We need a 3-inch propeller with 2 inches of pitch for a small drone, turning anticlockwise seen from above. Volume is 2,400 a year.

It sits on a flat seat 8.2 mm across. A 1.5 mm steel shaft stands 4.5 mm above that seat, with its top 0.3 mm tapered. The seat also has M2 threads on a 5 mm circle, for people who prefer screws. The motor's rim is 1.5 mm below the seat, out to a radius of 7.9 mm.

Students must be able to push it on and pull it off by hand, yet it must never slip or lift in flight. It makes 0.27 N in hover and 0.8 N at most, at 20,000 rpm and 5.9 mN m. It will hit grass and branches often, and should bend before it breaks.

Grass strikes call for a tough plastic that also fills thin blades, so I mould it in PA6, gated on top of the hub.

Three blades reach 38.1 mm. They thin from 1.2 mm just outside the hub to 0.62 mm at a radius of 34.5, then run out to a thin edge and a raked tip. At full lift one blade carries 0.27 N about 21 mm out from the hub, which bends its root at only some 6 MPa. Pitch angle is held to 24° out to a radius of about 18 mm, as the full pitch would stand the root too steep for a 5 mm hub.

The bore is 1.52 mm, which clears the shaft. Three ribs that crush by 0.05 mm and a 1.49 mm band near the top grip it with about 40 N. That holds 40 × 0.75 = 30 mN m, five times the peak torque.

Two 2.05 mm holes take M2 screws. Two slots from below core the hub out under a 1.2 mm roof, so that it cools evenly.

The model, in build123d:

```python
"""Propeller CCW."""

import math
from build123d import *

LEAD_IN = 0.15
LEAD_L = 0.3
PROP_PCD = 5
SHAFT_D = 1.5
PROP_PITCH, BLADES, HUB_D, HUB_H, HUB_HOLE = 50.8, 3, 10, 5, 2.05
HUB_BAND, HUB_DRAFT = (0.9, 3.7), 0.08  # the mould parts within the straight band; the hub narrows above and below it
CORING_Y, CORING_W, CORING_L, HUB_ROOF = 2.85, 1.7, 3.6, 1.2
HUB_BORE, RIB_R, RIB_CRUSH, GRIP_D, GRIP_Z = 1.52, 0.1, 0.05, 1.49, 3.2
ROOT_ANGLE, CAMBER = 24, 0.045
LEAST_WALL, BLADE_NOSE, BLADE_TAIL, BLADE_EDGE = 0.62, 0.9, 1.5, 0.22  # between nose and tail the blade keeps the least wall that nylon fills along its length; only beyond a radius of 34.5 does it run out thinner
BLADE = [(3.8, 2.3, -2.5, 2.6, 1.5, 0), (5.5, 2.9, -3.8, 2.6, 1.2, 0), (8, 3.4, -5, 2.6, 1, 0), (11.5, 3.8, -5.8, 2.7, 0.9, 0), (15.5, 3.8, -5.7, 2.8, 0.8, 0),
         (20, 3.6, -5.3, 2.9, 0.75, 0), (26, 2.9, -4.8, 2.8, 0.7, 0), (31, 2, -4.6, 2.6, 0.65, 1), (34.5, 1.1, -4.4, 2.3, 0.62, 3), (36.5, 0.4, -4.3, 2.1, 0.55, 5),
         (37.4, -0.1, -4.3, 2, 0.4, 6), (37.85, -0.8, -4.3, 1.9, 0.25, 7)]
PROP_HOLES = [(PROP_PCD / 2, 0), (0, PROP_PCD / 2), (-PROP_PCD / 2, 0), (0, -PROP_PCD / 2)]


def blade_section(r, lead, trail, z, thick, rake):
    """One section's plane, and in it the points of its upper face, camber line and lower face, from the leading edge back."""
    slope, chord = min(PROP_PITCH / (2 * math.pi * r), math.tan(math.radians(ROOT_ANGLE))), lead - trail
    middle = lambda s: chord * ((0.5 - s) * slope + CAMBER * (4 * s * (1 - s) - 0.5))
    height = lambda s, t: t * math.hypot(1, slope - CAMBER * (4 - 8 * s))
    nose, tail = min(BLADE_NOSE / chord, 0.2), 1 - min(BLADE_TAIL / chord, 0.35)
    fore, aft = (min(max(share * thick, LEAST_WALL), thick) for share in (0.85, 0.6))
    stations = [(0, 0), (nose / 4, 0.62 * fore), (nose, fore), ((2 * nose + tail) / 3, thick), ((nose + 2 * tail) / 3, (2 * thick + aft) / 3), (tail, aft), (1, BLADE_EDGE)]
    plane = Plane(Location((r, trail, z), (0, 0, rake)) * Plane.YZ.location)
    return plane, [[((1 - s) * chord, middle(s) + side * height(s, t) / 2) for s, t in stations] for side in (1, 0, -1)]


with BuildPart(mode=Mode.PRIVATE) as blade:
    for row in BLADE:
        plane, (upper, _, lower) = blade_section(*row)
        with BuildSketch(plane):
            with BuildLine():
                Spline(*upper[::-1], *lower[1:])
                Line(lower[-1], upper[-1])
            make_face()
    loft()
with BuildPart() as propeller:
    with BuildSketch(Plane.XZ):
        Polygon((0, 0), (HUB_D / 2 - HUB_DRAFT, 0), *[(HUB_D / 2, z) for z in HUB_BAND], (HUB_D / 2 - HUB_DRAFT, HUB_H), (0, HUB_H), align=None)
    revolve(axis=Axis.Z)
    with PolarLocations(0, BLADES):
        add(blade.part)
    for d, top in ((HUB_BORE, GRIP_Z), (GRIP_D, HUB_H)):  # T-mount: a push fit on the 1.5 shaft, and two M2 holes 5 apart
        with BuildSketch():
            Circle(d / 2)
            with PolarLocations(SHAFT_D / 2 - RIB_CRUSH + RIB_R, 3, 90):
                Circle(RIB_R, mode=Mode.SUBTRACT)
        extrude(amount=top, mode=Mode.SUBTRACT)
    Cone(HUB_BORE / 2 + LEAD_IN, HUB_BORE / 2 - LEAD_IN, 2 * LEAD_L, align=(Align.CENTER, Align.CENTER, Align.MIN), mode=Mode.SUBTRACT)
    with Locations(*PROP_HOLES[::2]):
        Hole(HUB_HOLE / 2)
    with BuildSketch():
        with Locations((0, CORING_Y), (0, -CORING_Y)):
            SlotOverall(CORING_L, CORING_W)
    extrude(amount=HUB_H - HUB_ROOF, taper=1, mode=Mode.SUBTRACT)

result = propeller.part
```
